- Closes the top of a tubular stand and carries a robot-type mounting flange.
- Datum: top face of the stand's ring, z = 0. The ring is 77 mm outside and 65 mm inside; twelve M3 button-head screws hold the lid, on a 71 mm circle at 15° and every 30° after.
- The flange on top is 60 mm across with a 31.5 mm centring bore. Four M4 × 12 countersunk screws on a 44 mm circle, from 67.5°, reach 6 mm below it.
- Four M6 screw tips stand 1 mm out under that flange, on a 50 mm circle from 45°.
- A 5 mm lead with a 14 × 5 mm plug passes up the middle; its slack lies below.
- Top face no higher than z = 25.
- Bending load at the top face: 7 N m.
- Yearly need: 60.

Both neighbours are centred on one axis, so the lid is turned from a sawn 6061-T6 blank, hollow side first. A 2 mm pilot of 64.94 mm enters the 65 mm ring, and a 31.47 mm spigot on top enters the flange.

The rim is 5.5 mm thick. Above it a 60 mm stub matches the flange and leaves 2.6 mm beside the screw heads. The top face lies at z = 20.5.

The stub is hollowed to 54 mm for the lead's slack, with 3 mm walls. Its roof stays 7 mm thick because the M4 screws need 6 mm of thread. At 7 N m, a pair of them across the 44 mm circle pulls about 160 N.

A 26 mm bore passes the plug, which is 15 mm across its corners. Four drilled pockets, 2 mm deep, keep the M6 tips off the face, so that the flange seats flat.

CAD program (CadQuery, mm):

```python
"""Column lid. Heights count from the foot of the stand: the top face of its ring, the brief's z = 0, is at 46.5 here."""

from math import cos, radians, sin, tan
import cadquery as cq

LEAD = 0.3  # lead-in chamfer
SLIP = 0.03  # off the diameter of a spigot
POINT = 118  # of a drill
CLEAR = {1.6: 1.8, 2: 2.2, 2.5: 2.7, 3: 3.4, 4: 4.5, 6: 6.6}
ARM_PCD = 50
ARM_PILOT = 31.5
ARM_ANGLES = (45, 135, 225, 315)
ARM_FIX_PCD = 44
ARM_FIX_ANGLES = (67.5, 157.5, 247.5, 337.5)
WRIST_D = 60
WRIST_TOP = 67
COLUMN_D = 77
COLLAR_TOP = 46.5
LID_TOP = 52
COLUMN_BORE = 65
COLUMN_PILOT = 2
LID_ROOM, LID_ROOF, LID_BORE = 54, 60, 26
LID_PCD, LID_ANGLES = 71, range(15, 360, 30)


def circle_of(pcd, angles):
    return [(pcd / 2 * cos(radians(a)), pcd / 2 * sin(radians(a))) for a in angles]


def on_level(z):
    return cq.Workplane("XY", origin=(0, 0, z))


def turned(*steps):
    """A round piece from (diameter, z) corners."""
    return cq.Workplane("XZ").polyline([(d / 2, z) for d, z in steps]).close().revolve(360, (0, 0), (0, 1))


def drill_point(d):
    return d / 2 / tan(radians(POINT / 2))


def drilled(points, z, d, depth):
    """The tools for blind holes with a drill point, down from level z."""
    drill = turned((0, 0), (d, 0), (d, -depth), (0, -depth - drill_point(d))).val()
    return on_level(z).pushPoints(points).eachpoint(lambda loc: drill.moved(loc), True)


pilot, spigot, under, top = COLUMN_BORE - 2 * SLIP, ARM_PILOT - SLIP, COLLAR_TOP - COLUMN_PILOT, WRIST_TOP + COLUMN_PILOT
lid = turned(
    (LID_ROOM, under), (pilot - 2 * LEAD, under), (pilot, under + LEAD), (pilot, COLLAR_TOP), (COLUMN_D - 2 * LEAD, COLLAR_TOP), (COLUMN_D, COLLAR_TOP + LEAD),
    (COLUMN_D, LID_TOP - LEAD), (COLUMN_D - 2 * LEAD, LID_TOP), (WRIST_D, LID_TOP), (WRIST_D, WRIST_TOP), (spigot, WRIST_TOP), (spigot, top - LEAD), (spigot - 2 * LEAD, top),
    (LID_BORE, top), (LID_BORE, LID_ROOF), (LID_ROOM, LID_ROOF))
lid = (
    lid.copyWorkplane(on_level(LID_TOP))
    .pushPoints(circle_of(LID_PCD, LID_ANGLES))
    .hole(CLEAR[3], LID_TOP - COLLAR_TOP)
    .copyWorkplane(on_level(WRIST_TOP))
    .pushPoints(circle_of(ARM_FIX_PCD, ARM_FIX_ANGLES))
    .hole(4, WRIST_TOP - LID_ROOF)
)
lid = lid.cut(drilled(circle_of(ARM_PCD, ARM_ANGLES), WRIST_TOP, CLEAR[6], 2))  # room for the tips of the M6 screws

result = lid
```
